Please design the chassis tray of a palm-sized quadcopter. Datum (mm): floor midway between rotors, nose −y, z up.
- Battery box, 21 g: slides in from the tail onto z 26.8; 28 wide, y −23.4 to 29.5; lower edges bevelled 0.4, but square over the middle 16 at the tail. Held in flight, freed by hand below 20 N.
- Power plug: 7 wide, y −28.6 to −23.6, pins to y −20.1, rises from the board to z 32.5.
- Board below: top z 23; 1.6 holes at (±12.3, ±19.6), (12.3, 23.4), (−12.3, −23.4).
- Side frames, which swell 0.4% when damp: tabs' tops z 23.3 at (±12.8, ±28.8). Corner posts' inner faces x ±15.35, with slots 2 wide to x ±18.05, z 24.7 to 31.2, their mouths bevelled 0.35. Middle feet (±19.6, 0, 25.8). Front ties' undersides (±8.6, −28.8, 33.2).
- Tub's tail wall: top z 25.8, notched 17 wide to z 24.2.

A hard landing pulls one frame's feet outward with 75 N. We need 100,000 a year.

This piece holds frames, board and battery together, so it is one ABS moulding: a 1 mm floor with side walls, parted under the floor.

- **Frames:** keys on the walls enter the posts' slots and stop on their floors at x 18.05. The front keys are 1.9 mm wide and locate. The rear ones are 1.5 mm wide, because 0.4% of the 57.6 mm between posts is 0.23 mm. Ears carry the middle feet, and two 5.2 mm towers the front ties.
- **Battery:** the bay is 28.2 mm wide at its floor and flares at the tail.
- **Catch:** a tongue of the floor, 16 × 1.2 mm, has a 45° barb 0.8 mm high, 12.7 mm from its root. It takes about 6 N to bend, so about 12 N of pull at a friction of 0.3. The tub's notch limits its travel.
- **Board:** four screw bosses end at z 23, and two 1.4 mm pins locate it.
- **Corners:** the bay's inside corners have 0.5 mm fillets against cracking.

CAD program (FreeCAD, mm):

```python
"""Tray."""

import FreeCAD as App
import Part
from FreeCAD import Vector
import math

WALL = 1.1  # the battery's stop
ROOT_R = 0.35  # roots of bosses and pins
CORNER_R = 0.5  # inside corners of tray and battery case, which take the cell's weight in a crash
DRAFT = 1
SIDES = (1, -1)
PILOT_D, CLEAR_D, BOSS_D, COUNTERBORE_D = 1.1, 1.6, 3.3, 3.2
LEAD_IN = 0.3  # chamfer at holes and pins
BURIED = 0.5  # how far ribs and bosses reach into the wall that carries them
POST_Y = 28.8
POST_Z = 21.9
POST_BACK = 15.35  # its flat inboard face, at the tab
TAB_X = 12.8
TAB_T = 1.4
FRAME_PLAY = 0.1
TIE_X = 8.6
TIE_D = 5.2
TIE_Z = 33.2
ROOT_X = 19.6
ROOT_Z = 25.8
POST_CORING = 2
CORING_L = 2.7
SEAM_Z = 24.5
TAIL_Y = 32.4
TRAY_Z, TRAY_T, TRAY_HALF, TRAY_ROOM, TRAY_TOP, TRAY_FRONT, TRAY_DRAFT = ROOT_Z, 1, 15.2, 14.1, 32.7, -32.2, 0.6
ROOT_EAR_D = 4.4
KEY_PLAY, KEY_TOP = {-1: 0.05, 1: 0.25}, 30.4  # keys enter the corner posts: the front one locates, the rear one lets the nylon swell
BAY_Z, BAY_FRONT = TRAY_Z + TRAY_T, -23.6
LATCH_ROOT, LATCH_END, LATCH_W, LATCH_T, LATCH_SLOT = 17.5, 33.2, 16, 1.2, 1.2
BARB_H, BARB_FLAT, BARB_ANGLE = 0.8, 0.3, 45
TRAY_VENTS, TRAY_VENT_L, TRAY_VENT_W = (-7.2, 0, 7.2), 26, 5
CASE_END = 29.5
POWER_W = 7
POWER_L = 5
POWER_PIN_L = 3.5
POWER_PLAY = 0.15
POWER_BACK = BAY_FRONT - POWER_L
BOARD_T = 1
BOARD_Z = 23
BOARD_HOLES = [(x, y) for x in (12.3, -12.3) for y in (19.6, -19.6)]
BOARD_PINS, BOARD_PIN_D = [(12.3, 23.4), (-12.3, -23.4)], 1.4  # locate the board
PARTS_Z = BOARD_Z - BOARD_T


def flat(points):
    return Part.Face(Part.makePolygon([*points, points[0]]))


def shrunk(points, by):
    """A convex counterclockwise outline, with every side moved inward."""
    moved = []
    for i, (x, y) in enumerate(points):
        x0, y0 = points[i - 1]
        x1, y1 = points[(i + 1) % len(points)]
        a, b = math.atan2(y - y0, x - x0), math.atan2(y1 - y, x1 - x)
        k = by / (1 + math.cos(b - a))
        moved.append((x - k * (math.sin(a) + math.sin(b)), y + k * (math.cos(a) + math.cos(b))))
    return moved


def drafted(points, z0, z1, draft=DRAFT, at=None):
    """A prism from z0 to z1 that narrows toward z1. At height `at` (or z0) it has the given outline."""
    rate, at = math.tan(math.radians(draft)) * (1 if z1 > z0 else -1), z0 if at is None else at
    first, last = [[Vector(x, y, z) for x, y in shrunk(points, rate * (z - at))] for z in (z0, z1)]
    sides = [[first[i - 1], first[i], last[i], last[i - 1]] for i in range(len(points))]
    return Part.makeSolid(Part.makeShell([flat(p) for p in (first, last, *sides)]))


def oblong(x0, x1, y0, y1):
    return [(x0, y0), (x1, y0), (x1, y1), (x0, y1)]


def slot(x, y, length, width, z, height):
    """A prism with round ends, long in y."""
    r, half = width / 2, length / 2
    a, b = Vector(x + r, y - half + r, z), Vector(x + r, y + half - r, z)
    c, d = Vector(x - r, y + half - r, z), Vector(x - r, y - half + r, z)
    outline = Part.Wire([
        Part.makeLine(a, b),
        Part.Arc(b, Vector(x, y + half, z), c).toShape(),
        Part.makeLine(c, d),
        Part.Arc(d, Vector(x, y - half, z), a).toShape(),
    ])
    return Part.Face(outline).extrude(Vector(0, 0, height))


def peg(x, y, d, z0, z1, draft=DRAFT):
    """A round boss or core pin, d across at z1, which widens toward z0."""
    h = abs(z1 - z0)
    return Part.makeCone(d / 2 + h * math.tan(math.radians(draft)), d / 2, h, Vector(x, y, z0), Vector(0, 0, z1 - z0))


def pilot(x, y, z, depth):
    """A screw's pilot hole with a lead-in."""
    lead_in = Part.makeCone(PILOT_D / 2 + LEAD_IN, PILOT_D / 2, LEAD_IN, Vector(x, y, z))
    return peg(x, y, PILOT_D, z, z + depth, 0.6).fuse(lead_in)


def along_x(points, half):
    """A prism through points y, z."""
    return flat([Vector(-half, y, z) for y, z in points]).extrude(Vector(2 * half, 0, 0))


def inside_corners(part):
    """The hollow edges on the floor, and the upright ones where stop and keys meet the side walls."""
    edges = []
    for e in part.Edges:
        c = e.CenterOfMass
        if BAY_Z - 0.01 < c.z < KEY_TOP - 0.49 and abs(c.y) < -TRAY_FRONT - 0.5:
            if c.z < BAY_Z + 0.01 or TRAY_ROOM - 0.1 < abs(c.x) < TRAY_HALF + 0.1:
                edges.append(e)
    return edges


TAB_Z = POST_Z + TAB_T


def tray_bay():
    return drafted(oblong(-TRAY_ROOM, TRAY_ROOM, -70, 70), TRAY_TOP + 1, BAY_Z, draft=TRAY_DRAFT, at=BAY_Z)


def tray_mouth():
    """The lead-in for the cartridge."""
    x0, y0, x1, y1 = TRAY_ROOM - 1, TAIL_Y - 4, TRAY_ROOM + 0.7, TAIL_Y + 1.6
    return drafted([(x0, y0), (x1, y1), (-x1, y1), (-x0, y0)], TRAY_TOP + 1, BAY_Z, draft=TRAY_DRAFT, at=BAY_Z)


def tray_bosses():
    """Under the floor: x, y and the height of the foot."""
    return [(i * TAB_X, j * POST_Y, TAB_Z + FRAME_PLAY) for i in SIDES for j in SIDES] + [(x, y, BOARD_Z) for x, y in BOARD_HOLES]


def tray_hollows():
    """Formed from below: the insides of the towers, and the pilots."""
    seat = TIE_Z - TRAY_T
    towers = [peg(s * TIE_X, -POST_Y, d, z0, z1) for s in SIDES for d, z0, z1 in ((COUNTERBORE_D, TRAY_Z, seat), (CLEAR_D, seat, TIE_Z))]
    return towers + [pilot(x, y, z, BAY_Z - z) for x, y, z in tray_bosses()]


def tray_key(i, j):
    """Enters the slot of a corner post, and stops the frame on its floor."""
    half, tip = POST_CORING / 2 - KEY_PLAY[j], POST_BACK + CORING_L
    side = [(TRAY_HALF - BURIED, half), (tip - 2 * LEAD_IN, half), (tip, half - LEAD_IN)]
    plan = [(i * x, j * POST_Y + y) for x, y in (*[(x, -y) for x, y in side], *side[::-1])]
    return drafted(plan[::i], TRAY_Z, KEY_TOP, draft=TRAY_DRAFT)


def tray_towers(back):
    """The towers, and the wall that ties them and backs the power plug; its rear face lies at `back` on the floor."""
    lead_in = LEAD_IN + 0.1
    top, foot = TIE_Z - lead_in, TRAY_Z + BURIED
    slope = math.tan(math.radians(TRAY_DRAFT))
    flare = (top - foot) * slope
    rear = back - (top - BAY_Z) * slope
    front = rear - TRAY_T

    # Round corners between towers and wall: their axes, and the directions to them from the tower's axis
    corner_r = CORNER_R + 0.2
    reach = TIE_D / 2 + corner_r
    rear_y, front_y = rear + corner_r, front - corner_r
    rear_a = math.pi - math.asin((rear_y + POST_Y) / reach)
    front_a = -math.pi - math.asin((front_y + POST_Y) / reach)
    rear_x, front_x = TIE_X + reach * math.cos(rear_a), TIE_X + reach * math.cos(front_a)

    # x, y, radius at the top, radius at the foot, start and end angle; counterclockwise around the plan
    cones = [
        (front_x, front_y, corner_r, corner_r - flare, front_a + math.pi, math.pi / 2),
        (TIE_X, -POST_Y, TIE_D / 2, TIE_D / 2 + flare, front_a, rear_a),
        (rear_x, rear_y, corner_r, corner_r - flare, -math.pi / 2, rear_a - math.pi),
    ]
    cones += [(-x, y, r_top, r_foot, math.pi - b, math.pi - a) for x, y, r_top, r_foot, a, b in cones[::-1]]
    rounds = []
    for x, y, r_top, r_foot, a, b in cones:
        way = Vector(math.cos(a), math.sin(a), 0)
        line = Part.makeLine(Vector(x, y, foot) + way * r_foot, Vector(x, y, top) + way * r_top)
        rounds.append(line.revolve(Vector(x, y, 0), Vector(0, 0, 1), math.degrees(b - a)))
    rear_wall, front_wall = [
        flat([Vector(x, y_foot, foot), Vector(-x, y_foot, foot), Vector(-x, y_top, top), Vector(x, y_top, top)])
        for x, y_foot, y_top in ((rear_x, rear + flare, rear), (front_x, front - flare, front))
    ]
    faces = [*rounds[:3], rear_wall, *rounds[3:], front_wall]
    ends = []
    for z in (foot, top):
        edges = [e for f in faces for e in f.Edges if abs(e.CenterOfMass.z - z) < 0.01]
        ends.append(Part.Face(Part.Wire(edges)))
    towers = Part.makeSolid(Part.makeShell(faces + ends))

    tips = [Part.makeCone(TIE_D / 2, TIE_D / 2 - lead_in, lead_in, Vector(s * TIE_X, -POST_Y, top)) for s in SIDES]
    return towers.fuse(tips).removeSplitter()


def tray_ears():
    """Ears under the middle posts."""
    x0 = TRAY_ROOM - 1
    ear = Part.makeBox(ROOT_X + ROOT_EAR_D / 2 - x0, ROOT_EAR_D, TRAY_Z - SEAM_Z, Vector(x0, -ROOT_EAR_D / 2, SEAM_Z))
    ear = ear.makeFillet(1.3, [e for e in ear.Edges if e.CenterOfMass.x > ROOT_X and abs(e.CenterOfMass.y) > 1])
    ear = ear.cut(Part.makeCylinder(CLEAR_D / 2, TRAY_Z - SEAM_Z, Vector(ROOT_X, 0, SEAM_Z)))
    return [ear, ear.rotated(Vector(0, 0, 0), Vector(0, 0, 1), 180)]


def tray_coves():
    """Coves at the ears' roots, against the wall and under the floor."""
    coves = []
    y = -ROOT_EAR_D / 2
    for x, way in ((TRAY_HALF - 0.02, 1), (TRAY_ROOM - 1, -1)):
        r = way * CORNER_R
        m = r * (1 - math.sqrt(0.5))
        a, b = Vector(x + r, y, TRAY_Z), Vector(x, y, TRAY_Z + r)
        arc = Part.Arc(a, Vector(x + m, y, TRAY_Z + m), b).toShape()
        lines = Part.makePolygon([b, Vector(x - r, y, TRAY_Z + r), Vector(x - r, y, TRAY_Z), a])
        cove = Part.Face(Part.Wire([arc, *lines.Edges])).extrude(Vector(0, ROOT_EAR_D, 0))
        coves += [cove, cove.rotated(Vector(0, 0, 0), Vector(0, 0, 1), 180)]
    return coves


def make_tray():
    """Its two ears show under the middle posts."""
    bay, mouth, hollows, keys = tray_bay(), tray_mouth(), tray_hollows(), [tray_key(i, j) for i in SIDES for j in SIDES]
    crest = CASE_END + BARB_H / math.tan(math.radians(BARB_ANGLE))
    barb = [(CASE_END - 0.1, BAY_Z), (crest - 0.1, BAY_Z + BARB_H), (crest - 0.1 + BARB_FLAT, BAY_Z + BARB_H), (LATCH_END, BAY_Z)]
    half, back = POWER_W / 2 + POWER_PLAY, POWER_BACK - POWER_PLAY
    stop = drafted(oblong(-TRAY_ROOM - BURIED, TRAY_ROOM + BURIED, BAY_FRONT - WALL, BAY_FRONT), BAY_Z - BURIED, TRAY_TOP - 0.5, draft=TRAY_DRAFT, at=BAY_Z)  # for the cartridge
    plug_way = drafted(oblong(-half, half, back, BAY_FRONT + POWER_PIN_L + 2 * POWER_PLAY), TRAY_TOP, TRAY_Z, draft=TRAY_DRAFT, at=BAY_Z)  # the power plug rises through here on the board
    front = tray_towers(back)

    tray = drafted(oblong(-TRAY_HALF, TRAY_HALF, TRAY_FRONT, TAIL_Y), TRAY_Z, TRAY_TOP, draft=TRAY_DRAFT)
    tray = tray.cut(bay).fuse([*keys, stop, front]).removeSplitter()
    tray = tray.makeFillet(CORNER_R, inside_corners(tray))
    tray = tray.cut(mouth).cut(plug_way).removeSplitter()

    feet = [peg(x, y, BOSS_D, TRAY_Z + BURIED, z) for x, y, z in tray_bosses()]
    for x, y in BOARD_PINS:
        pin = peg(x, y, BOARD_PIN_D, TRAY_Z + BURIED, PARTS_Z - 0.5)
        feet.append(pin.makeChamfer(LEAD_IN, [e for e in pin.Edges if e.CenterOfMass.z < PARTS_Z - 0.49]))
    tray = tray.fuse(tray_ears() + feet).removeSplitter()
    roots = [
        e for e in tray.Edges
        if abs(e.CenterOfMass.z - TRAY_Z) < 0.01 and abs(e.CenterOfMass.x) < TRAY_ROOM and isinstance(e.Curve, Part.Circle)
    ]
    tray = tray.makeFillet(ROOT_R, roots)  # roots of bosses and pins
    tray = tray.fuse(tray_coves()).removeSplitter()

    # The latch: a thickened tongue of the floor, whose barb stands behind the cartridge
    latch_l = LATCH_END - LATCH_ROOT + 3
    latch = Part.makeBox(LATCH_W, latch_l, LATCH_T, Vector(-LATCH_W / 2, LATCH_END - latch_l, BAY_Z - LATCH_T))
    latch = latch.makeFillet(0.6, [e for e in latch.Edges if abs(e.CenterOfMass.z - (BAY_Z - LATCH_T / 2)) < 0.01])
    tray = tray.fuse([latch, along_x(barb, LATCH_W / 2 - 0.6)]).removeSplitter()

    slots = [slot(s * (LATCH_W + LATCH_SLOT) / 2, LATCH_ROOT + 10, 20, LATCH_SLOT, TRAY_Z, TRAY_T) for s in SIDES]
    slots += [slot(x, 0, TRAY_VENT_L, TRAY_VENT_W, TRAY_Z, TRAY_T) for x in TRAY_VENTS]
    return tray.cut(slots).cut(hollows).removeSplitter()


result = make_tray()
Part.show(result)
```
